Each wheel of a 200 kg robot carrier has a gearmotor hung on the side of a 3 mm sheet tray. This plate lies between them. From the wheel's axis (y up), the skirt's flat face runs from 29 mm below to 83 mm below; above that there is nothing behind the plate. The gearbox has four M8 bolts on a 65 mm radius at 0, 180, 230 and 310 degrees, and two 5 mm dowels on a 62 mm radius at 205 and 335 degrees that stand out 5 mm. The skirt has M8 threads at (±68, -54) and behind the two lower gearbox bolts. A motor of 101 mm diameter, centred 42 mm up, passes through. In a turn on the spot the wheel brings 490 N upward, 90 mm outboard, and 305 N sideways at 193 mm below the axis. One plate must suit all four corners, in mud; 400 a year.

The upper gearbox bolts lie 29 mm above the skirt's flat, so the plate must carry them in bending. About the lower bolt row, 50 mm below the axis, the moment is 490 x 0.090 + 305 x (0.193 - 0.050) = 88 Nm. Over the 50 mm between bolt rows that makes 1.8 kN at the upper row. At the skirt's edge, 1,760 x 29 / (150 x 6² / 6) gives 57 MPa in 6 mm S235, with the dowel holes taken off the width.

The outline is a 160 x 96 mm rectangle with a round bite of 105 mm diameter for the motor, 2 mm clear all round. It is symmetrical, so it fits either side. Laser cutting gives the outline and the 9 mm bolt holes. The dowel holes locate the drive, so they are drilled in a jig to 5.1 mm. The plate is tumbled and powder coated, with the dowel holes and bolt faces masked.

The model, in CadQuery:

```python
"""Motor plate."""

import math
import cadquery as cq

CLEAR = {3: 3.4, 4: 4.5, 5: 5.5, 6: 6.6, 8: 9, 10: 11}  # ISO 273 clearance holes
PLATE_T, PLATE_HALF, PLATE_TOP, PLATE_FOOT = 6, 80, 16, -80
PLATE_BOLTS = [(-68, -54), (68, -54)]
MOUNT_R, MOUNT_ANGLES = 65, (0, 180, 230, 310)  # the last two bolts also pass through the skirt
MOTOR_UP = 42
MOTOR_D = 101
DOWEL_D = 5
PLATE_PLAY = 0.1


def polar(r, angle, about=(0, 0)):
    return (about[0] + r * math.cos(math.radians(angle)), about[1] + r * math.sin(math.radians(angle)))


MOTOR_AT = (0, MOTOR_UP)
MOUNTS = [polar(MOUNT_R, a) for a in MOUNT_ANGLES]
DOWELS = [polar(62, 205), polar(62, 335)]


def motor_plate_blank():
    return (
        cq.Workplane("XY")
        .box(2 * PLATE_HALF, PLATE_TOP - PLATE_FOOT, PLATE_T, centered=(True, False, False))
        .translate((0, PLATE_FOOT, 0))
        .edges("|Z")
        .fillet(12)
        .pushPoints([MOTOR_AT])
        .circle(MOTOR_D / 2 + 2)
        .cutBlind(PLATE_T)
        .pushPoints(MOUNTS + PLATE_BOLTS)
        .circle(CLEAR[8] / 2)
        .cutBlind(PLATE_T)
    )


plate = (
    motor_plate_blank()
    .pushPoints(DOWELS)
    .circle((DOWEL_D + PLATE_PLAY) / 2)
    .cutBlind(PLATE_T)
)

result = plate
```
